Two skins form each panel of a drone's V-tail; this is the lower one on the right. The servo is reached through it. Datum: x aft from the drone's nose tip, span outward from the tail's axis, z square to the panel; millimetres.

The panel runs from span 36 (x 1,078–1,287) past span 285 (x 1,183–1,327), and ends within span 360. The upper skin mirrors your section, and the ribs will follow it.

- Leave room for 7.9 mm tubes on the middle plane: x 1,155 out to span 155, and x 1,205 out to span 72.
- A flat 54 mm square servo cover sits outside at span 102, x 1,196. Four M2 screws on a 46 mm square enter a frame behind the skin.
- The ruddervator's hinge line runs from span 53, x 1,235 to span 295, x 1,292. Its fabric strip is bonded inside this skin, up to 7 mm ahead of the line.
- Outdoor use, dry. 200 a year.

A flat cover on a curved skin would leave gaps, so the section comes first. It reaches its full half depth, 4.9% of the chord, at 22% of the chord and runs straight from 30% to the trailing edge. The cover then lies flat to within a tenth of a millimetre, and the tubes still fit.

The skin is PC, formed to 0.8 mm and trimmed on a router. It parts from its twin on the middle plane, so it has no undercut.

The servo opening is a 48 mm circle. Between it and each 3 mm screw hole 7 mm of skin remains, and the frame behind takes the servo's load.

The ruddervator's opening is cut 0.8 mm ahead of the hinge line and 1.2 mm clear at each end, which leaves about 6 mm to bond the fabric to. Over the last 71 mm the leading edge sweeps back by 110 mm and the section thins out, so the two skins close the tip by themselves.

CAD program (build123d, mm):

```python
"""Right tail lower skin."""

import math
from collections import namedtuple
from functools import cache
from build123d import *

SKIN = 0.8
FILM = 0.08  # paint and filler under what is screwed to a shell
SKIN_HOLE = 3
Panel = namedtuple("Panel", "foil stations tip")
WING_Z, JOINT_Y, TIP_Y, DIHEDRAL = 225, 416, 1130, 1.7
PANEL_GAP = 0.3
WING_NOSE, WING_DEPTH, WING_CREST, WING_FLAT = 0.033, 0.112, 0.34, 0.33  # Clark Y, its chord at 2 degrees
TAIL_DEPTH, TAIL_CREST, TAIL_FLAT = 0.049, 0.22, 0.30  # symmetric section with straight flanks
WING_FLOOR = WING_Z + SKIN
CENTRE = Panel("wing", ((0, 372, 661, WING_FLOOR), (90, 372, 661, WING_FLOOR), (JOINT_Y, 385, 650, WING_FLOOR)), None)
OUTER = Panel("wing", (CENTRE.stations[-1], (TIP_Y, 438, 634, WING_FLOOR + (TIP_Y - JOINT_Y) * math.tan(math.radians(DIHEDRAL)))), (120, 165, 36))
TAIL_ROOT = 36
TAIL = Panel("tail", ((TAIL_ROOT, 1078, 1287, 0), (285, 1183, 1327, 0)), (71, 80, 0))
Control = namedtuple("Control", "panel inner outer up down cover link_side")
AILERON = Control(OUTER, (628, 585), (1125, 585), 22, 28, (731, 526), 1)
RUDDERVATOR = Control(TAIL, (53, 1235), (295, 1292), 28, 20, (102, 1196), -1)
HINGE_GAP, END_GAP = 1.6, 1.2
COVER_SCREWS = 46
SERVO_HOLE = 48
GRILLE_AT = (521.5, 304)
GRILLE_SCREWS = 77
GRILLE_HOLE = 70
BOOM_Y = 400
END_RIB_Y = 410
MOUNT_X = (425, 550)
MOUNT_Y = 58
MOUNT_BOSS = 18
BOOM_FOOT = (20, 19.6)
WIRE_SLOT_X = (480, 532)
LATCH_X = 500
LATCH_PLATE_Y = 3.25
PIN_SEAT = 6.5
DOCK_X = 515
DOCK_Y = 28
DOCK_HOOD = (54, 16)
DOCK_FLANGE = (69.3, 12.5, 1)
DOCK_SCREWS = 63.5
GUIDE_PINS = [(DOCK_X - DOCK_SCREWS / 2, y) for y in (-45, 45)]
GUIDE_D = 8
COAX_AT = (DOCK_X - 21, -DOCK_Y)
TAIL_LATCH_X = 1132
CUT = Mode.SUBTRACT


def about(middle, size):
    return middle - size / 2, middle + size / 2


def window(x, y, radius=0, mode=CUT):
    """A rectangle between the given limits."""
    with Locations((sum(x) / 2, sum(y) / 2)):
        if radius:
            RectangleRounded(x[1] - x[0], y[1] - y[0], radius, mode=mode)
        else:
            Rectangle(x[1] - x[0], y[1] - y[0], mode=mode)


def corners(x, y=None):
    return [(a * x / 2, b * (y or x) / 2) for a in (-1, 1) for b in (-1, 1)]


def outline(*points, mode=Mode.ADD):
    """A polygon, whichever way round its corners run."""
    turn = sum(a[0] * b[1] - a[1] * b[0] for a, b in zip(points, points[1:] + points[:1]))
    Polygon(*(points if turn > 0 else points[::-1]), align=None, mode=mode)


def frame(origin, z=(0, 0, 1), x=(1, 0, 0)):
    """A place whose z and, as nearly as may be, x point the given ways."""
    z, x = Vector(z).normalized(), Vector(x)
    return Plane(origin, x - z * x.dot(z), z).location


def point(place, *local):
    return (place * Pos(*local)).position


def way(place, *local):
    return point(place, *local) - place.position


CHORD_STEPS = [1 - math.cos(k * math.pi / 40) for k in range(21)]
TIP_ARC, TIP_STEPS = math.radians(78), 8


def ordinate(foil, u, side):
    """Height of the parting line, and of the upper (1) or lower (-1) inner surface, as shares of the chord."""
    nose = lambda crest: math.sqrt(max(1 - (1 - u / crest) ** 2, 0))
    if foil == "wing":
        t = (u - WING_CREST) / (1 - WING_CREST)
        upper = WING_NOSE + (WING_DEPTH - WING_NOSE) * nose(WING_CREST) if t < 0 else WING_DEPTH * (1 - t * t * (1.3 - 0.3 * t))
        return WING_NOSE * (1 - u), upper if side > 0 else WING_NOSE * max(1 - math.sqrt(u / WING_FLAT), 0) ** 3
    flank = TAIL_DEPTH / (1 - (TAIL_CREST + TAIL_FLAT) / 2)
    shoulder = TAIL_DEPTH - flank * (u - TAIL_CREST) ** 2 / (2 * (TAIL_FLAT - TAIL_CREST))
    half = TAIL_DEPTH * nose(TAIL_CREST) if u < TAIL_CREST else shoulder if u < TAIL_FLAT else flank * (1 - u)
    return 0, side * half * (1.2 if foil == "leg" else 1)


def station(panel, span):
    """Inner leading edge, chord, height and fullness at that span."""
    a, b = panel.stations[:2] if abs(span) < panel.stations[1][0] else panel.stations[-2:]
    _, lead, trail, height = (p + (q - p) * (abs(span) - a[0]) / (b[0] - a[0]) for p, q in zip(a, b))
    full = 1
    if panel.tip and span > b[0]:
        length, rake, curl = panel.tip
        t = (span - b[0]) / length
        arc = math.asin(t * math.sin(TIP_ARC))
        lead += rake * (1 - math.cos(arc)) / (1 - math.cos(TIP_ARC))
        height, trail, full = height + curl * t * t, trail - curl * t * t / 8, 1 - 0.95 * (arc / TIP_ARC) ** 6
    return lead + SKIN, trail - lead - SKIN, height, full


def foil_point(panel, span, u, side, out=0):
    """(x, z) at that share of the chord, so far outside the inner surface."""
    lead, chord, height, full = station(panel, span)

    def at(v):
        parting, surface = ordinate(panel.foil, v, side)
        return height + chord * (parting + full * (surface - parting))

    if u < 1e-6:
        return lead - out, at(0)
    slope = (at(u + 1e-5) - at(u - 1e-5)) / (2e-5 * chord)
    if u > 0.5:
        return lead + chord * u, at(u) + side * out * math.hypot(1, slope)
    return lead + chord * u - side * out * slope / math.hypot(1, slope), at(u) + side * out / math.hypot(1, slope)


def foil_height(panel, span, x, side, out=0):
    lead, chord, *_ = station(panel, span)
    return foil_point(panel, span, (x - lead) / chord, side, out)[1]


def foil_edge(panel, span, side, out):
    points = [Vector(x, span, z) for x, z in (foil_point(panel, span, u, side, out) for u in CHORD_STEPS)]
    return Edge.make_spline(points, parameters=list(range(len(points))))


def between(a, b):
    """The face between two curves that run the same way."""
    return Face(Wire([a, b, *(Edge.make_line(a @ end, b @ end) for end in (0, 1) if (a @ end - b @ end).length > 1e-4)]))


def tip_spans(panel):
    return [panel.stations[-1][0] + panel.tip[0] * math.sin(TIP_ARC * k / TIP_STEPS) / math.sin(TIP_ARC) for k in range(TIP_STEPS + 1)]


def along_span(panel, section, root):
    """A loft of section(span), from the root to the tip, or right across the centre wing."""
    spans = [s[0] for s in panel.stations[1:]]
    with BuildPart() as body:
        loft([section(s) for s in ([root, *spans] if root is not None else [*(-s for s in spans[::-1]), *spans])], ruled=True)
        if panel.tip:
            loft([section(s) for s in tip_spans(panel)])
    return body.part


def skin(panel, side):
    root = panel.stations[0][0] + PANEL_GAP if panel.tip else None
    return along_span(panel, lambda s: between(foil_edge(panel, s, side, 0), foil_edge(panel, s, side, SKIN)), root)


TAIL_LATCH = Pos(TAIL_LATCH_X, TAIL_ROOT + PIN_SEAT, 0)


def underside(control, span, x):
    return Vector(x, span, foil_height(control.panel._replace(tip=None), span, x, -1, SKIN))


@cache
def hinge_place(control):
    """On the panel's flat underside at the hinge's inner end: x aft, y along the hinge, z into the panel."""
    start = underside(control, *control.inner)
    line = underside(control, *control.outer) - start
    up = (underside(control, control.inner[0], control.inner[1] + 10) - start).cross(line)
    return frame(start, up, line.cross(up))


def cover_place(control):
    return frame(underside(control, *control.cover), way(hinge_place(control), 0, 0, 1)) * Pos(0, 0, -FILM)


def control_opening(control):
    """Plan view of what a control surface takes out of its panel's skins."""
    (s0, x0), (s1, x1) = control.inner, control.outer
    sweep = (x1 - x0) / (s1 - s0)
    ahead = HINGE_GAP / 2 * math.hypot(1, sweep)
    return [(x0 - ahead - sweep * END_GAP, s0 - END_GAP), (x0 + 90, s0 - END_GAP), (x1 + 90, s1 + END_GAP), (x1 - ahead + sweep * END_GAP, s1 + END_GAP)]


def plan(p):
    return p.X, p.Y


def skin_openings(panel, side):
    """Plan view of all that is cut out of a skin."""
    with BuildSketch() as openings:
        def round_holes(d, places):
            with Locations(*places):
                Circle(d / 2)

        if panel is not CENTRE:
            control = AILERON if panel is OUTER else RUDDERVATOR
            outline(*control_opening(control))
            fillet(openings.vertices(), 1.6)
            if side < 0:
                round_holes(SERVO_HOLE, [plan(cover_place(control).position)])
                round_holes(SKIN_HOLE, [plan(point(cover_place(control), x, y, 0)) for x, y in corners(COVER_SCREWS)])
            elif panel is TAIL:
                round_holes(7, [plan(point(TAIL_LATCH, 0, LATCH_PLATE_Y, 0))])
        else:
            round_holes(*((10, [COAX_AT]) if side > 0 else (GUIDE_D + 1, GUIDE_PINS)))
            for hand in (-1, 1):
                if side > 0:
                    round_holes(8, [(x, hand * BOOM_Y) for x in MOUNT_X])
                    round_holes(7, [(LATCH_X, hand * (END_RIB_Y - LATCH_PLATE_Y))])
                    continue
                round_holes(MOUNT_BOSS + 0.5, [(x, hand * MOUNT_Y) for x in MOUNT_X])
                for x in MOUNT_X:
                    window(about(x, BOOM_FOOT[0] + 0.5), about(hand * BOOM_Y, BOOM_FOOT[1] + 0.5), 2, Mode.ADD)
                round_holes(SKIN_HOLE, [(GRILLE_AT[0] + x, hand * GRILLE_AT[1] + y) for x, y in corners(GRILLE_SCREWS)])
                window(about(GRILLE_AT[0], GRILLE_HOLE), about(hand * GRILLE_AT[1], GRILLE_HOLE), 5, Mode.ADD)
                window(WIRE_SLOT_X, about(hand * (BOOM_Y - 6), 13), 4, Mode.ADD)
                window(about(DOCK_X, DOCK_FLANGE[0] + 2), about(hand * DOCK_Y, DOCK_HOOD[1] + 2), 2, Mode.ADD)
    return openings.sketch


@cache
def trimmed_skin(panel, side):
    with BuildPart() as shell:
        add(skin(panel, side))
        extrude(skin_openings(panel, side).moved(Pos(0, 0, -50)), 400, dir=(0, 0, 1), mode=CUT)
    return shell.part


result = trimmed_skin(TAIL, -1)
```
